Four stain baths in a slide stainer are heated from below through the floor of the drip pan they stand in. This part spreads the heat of one electric pad over all four.

Datum is the middle of the group, on the underside of the pan's floor. The baths' footprints are 52 x 122 mm, in a row at 66.5 mm pitch. The floor is 1.5 mm stainless steel and holds solvent spills, so it must not be pierced. Its flat underside is free for 66 mm to front and rear, 170 mm left and 235 mm right, and 30 mm downward.

The pad is silicone, 230 x 108 x 2 mm, 120 W, and is bonded centrally to the lower face. Baths run at up to 65 °C; a cut-out on the pad trips at 95 °C. Full contact with the pan matters more than weight. This side stays dry. We build 200 machines a year, with one of these in each.

Heat has to reach four separate footprints from one pad, so the part is a flat aluminium plate. Aluminium 5052 conducts about eight times as well as stainless steel. It is laser-cut from 3 mm sheet and anodised.

The footprints together cover 3 x 66.5 + 52 = 251.5 mm by 122 mm. The plate is 256 x 124 mm, so every bath stands wholly over it.

The pan may not be pierced, so four M3 studs are welded to its dry side and nuts draw the plate up against it. The holes lie 242 x 110 mm apart, near the corners and beyond the ends of the pad.

They are 5 mm wide, to pass the 4.5 mm weld flange at the root of each stud; on a smaller hole the plate would stand off the pan. An M3 nut, 5.5 mm across flats, hardly bears round so wide a hole, so a washer 9 mm wide and 1 mm thick goes under each. The holes also allow for growth: from 20 to 95 °C aluminium gains 242 x 0.000008 x 75 = 0.15 mm on the steel, against 0.25 mm of play at each flange.

The model, in build123d:

```python
"""Heater plate, drawn in the machine's coordinates, z up and front toward -y: the brief's datum lies at (-102.75, 125, 106.5)."""

from build123d import *

X, Y, Z, CUT = Vector(1, 0, 0), Vector(0, 1, 0), Vector(0, 0, 1), Mode.SUBTRACT
SIDES = (-1, 1)
THIN = 1.5
PITCH, ROW_PITCH = 66.5, 146
COLUMNS = [-402 + k * PITCH for k in range(12)]
ROWS = [125 + k * ROW_PITCH for k in range(3)]
HEATED = COLUMNS[3:7]
DECK_Z = 113
GRID_T = 5
PAN_Z = DECK_Z - GRID_T - THIN
HEATER_X, HEATER_L, HEATER_W, HEATER_T = sum(HEATED) / 4, 256, 124, 3
HEATER_STUDS = [(HEATER_X + i * (HEATER_L / 2 - 7), ROWS[0] + j * (HEATER_W / 2 - 7), PAN_Z) for i in SIDES for j in SIDES]


def place(at, z=Z, x=None):
    return Plane(at, x_dir=x, z_dir=z).location


def about(middle, size):
    return middle - size / 2, middle + size / 2


def prism(axis, span, corners, mode=Mode.ADD):
    """An outline on the two other axes, drawn along axis; a corner's third number is its radius."""
    plane = {"x": Plane.YZ.offset(span[0]), "y": Plane.XZ.offset(-span[0]), "z": Plane.XY.offset(span[0])}[axis]
    with BuildSketch(plane) as outline:
        Polygon(*[c[:2] for c in corners], align=None)
        for u, v, r in [c for c in corners if len(c) == 3]:
            fillet(outline.vertices().sort_by_distance((u, v))[0], r)
    extrude(outline.sketch, span[1] - span[0], dir={"x": X, "y": Y, "z": Z}[axis], mode=mode)


def rounded(u, v, r):
    return [(u[0], v[0], r), (u[1], v[0], r), (u[1], v[1], r), (u[0], v[1], r)]


def rods(points, way, d, length, mode=Mode.ADD):
    with Locations(*[place(p, way) for p in points]):
        Cylinder(d / 2, length, align=(Align.CENTER, Align.CENTER, Align.MIN), mode=mode)


with BuildPart() as plate:
    prism("z", (PAN_Z - HEATER_T, PAN_Z), rounded(about(HEATER_X, HEATER_L), about(ROWS[0], HEATER_W), 4))
    rods(HEATER_STUDS, -Z, 5, HEATER_T, CUT)

result = plate.part
```
